The turning frame of a glass lifter, pane included, hangs on this spindle and turns about it. Datum is the underside of the boss that holds it.

Above: the boss is 8 mm thick with a 32 mm H7 bore. A sleeve passes 9 mm over its top. A 4 mm dowel, 20 mm off the axis, must stop the spindle turning in the boss.

Below: two tapered roller bearings, 30 x 47 x 12 mm, back to back with 6 mm between them; the first bears on the datum. A KM6 locknut (M30 x 1.5, 7 mm) with an MB6 tab washer (1.25 mm) sets their play. A cover closes the space 39.5 mm down. The workshop must be able to grease the bearings from above, 15 mm down.

Loads: 4.6 kN along the axis with the pane level, 204 N·m at the datum with it upright. 150 a year.

Bearing seats, thread and head share one axis, so the spindle is turned from 42CrMo4 and its three seats are ground. The head is 52 mm across and 7 mm thick: it rests on the boss, so the hanging load never depends on the press fit, and it passes 2 mm under the sleeve.

The upper bearing's seat is ground to 30.015 mm for a press fit. The lower one is 29.99 mm, so that its ring slides as the locknut sets the play. A 6 mm keyway takes the washer's tab. The spindle ends 38.5 mm down, 1 mm short of the cover.

At the datum the shank is 30 mm thick. There 204 N·m over 2,651 mm³ gives 77 MPa, low for this steel.

A bore from the top meets a 3 mm cross hole between the bearings for the grease. An M8 countersunk screw closes it, flush with the head. It is reached with the lifting arm off.

The model, in OpenSCAD:

```openscad
// Spindle. Its head rests on the boss, so that frame and pane hang on solid steel.

$fn = 96;

BEARING_BORE = 30;
BEARING_W = 12;
BOSS_SEAT = 32.05;
CONE_SEAT = 30.015;
SLIDING_SEAT = 29.99;
BOSS_Z = 52;
HUB_LEDGE = 6;
LEDGE_Z = BOSS_Z - BEARING_W - HUB_LEDGE;
SPINDLE_END = 13.5;
SPINDLE_THREAD = 10;
KEYWAY_W = 6;
KEYWAY_DEPTH = 3;
KEYWAY_L = 13;
GREASE_SINK = 17.92;  // an ISO 10642 M8 screw shuts the grease way
GREASE_TAP = 15;
GREASE_HOLE = 3;
GREASE_Z = LEDGE_Z + HUB_LEDGE / 2;
DOWEL_D = 4;
DOWEL_AT = 20;
BOSS_T = 4;
SPINDLE_HEAD_D = 52;
SPINDLE_HEAD_T = 7;
SHOULDER_CLEAR = 0.5;  // the upper cone bears on the boss, not on the spindle's step
BRACKET_Z = 50;
BRACKET_T = 6;
BRACKET_TOP = BRACKET_Z + BRACKET_T;
BOSS_TOP = BRACKET_TOP + BOSS_T;
SPINDLE_TOP = BOSS_TOP + SPINDLE_HEAD_T;
eps = 0.01;

r = BEARING_BORE / 2;
head = SPINDLE_HEAD_D / 2;
low = SPINDLE_END - BOSS_Z;
neck = BOSS_TOP - BOSS_Z;
top = SPINDLE_TOP - BOSS_Z;
sliding = SLIDING_SEAT / 2;
upper = CONE_SEAT / 2;
pressed = BOSS_SEAT / 2;
grease = GREASE_Z - BOSS_Z;

module bore(d, z0, z1) {
    translate([0, 0, z0])
        cylinder(d = d, h = z1 - z0);
}

// A revolve about z, from [radius, z] corners.
module turned(outline) {
    rotate_extrude()
        polygon(outline);
}

module keyway() {
    translate([r - KEYWAY_DEPTH, 0, low])
        rotate([90, 0, 90])
            linear_extrude(2 * KEYWAY_DEPTH)
                hull()
                    for (side = [-1, 1])
                        translate([0, side * (KEYWAY_L - KEYWAY_W / 2)])
                            circle(d = KEYWAY_W);
}

module spindle() {
    difference() {
        turned([
            [0, low], [r - 1, low], [r, low + 1], [r, low + SPINDLE_THREAD],
            [sliding, low + SPINDLE_THREAD], [sliding, -BEARING_W],
            [upper, -BEARING_W], [upper, SHOULDER_CLEAR],
            [pressed, SHOULDER_CLEAR], [pressed, neck],
            [head, neck], [head, top - 1], [head - 1, top], [0, top]
        ]);
        turned([
            [0, top + eps], [0, top - GREASE_SINK / 2], [GREASE_SINK / 2 + eps, top + eps]
        ]);
        bore(8, top - GREASE_TAP, top + eps);  // M8
        bore(6.8, grease - GREASE_HOLE, top + eps);
        translate([0, 0, grease])
            rotate([0, 90, 0])
                bore(GREASE_HOLE, 0, head);
        keyway();  // for the tab washer
        translate([DOWEL_AT, 0, 0])
            bore(DOWEL_D, neck - eps, top + eps);
    }
}

spindle();
```
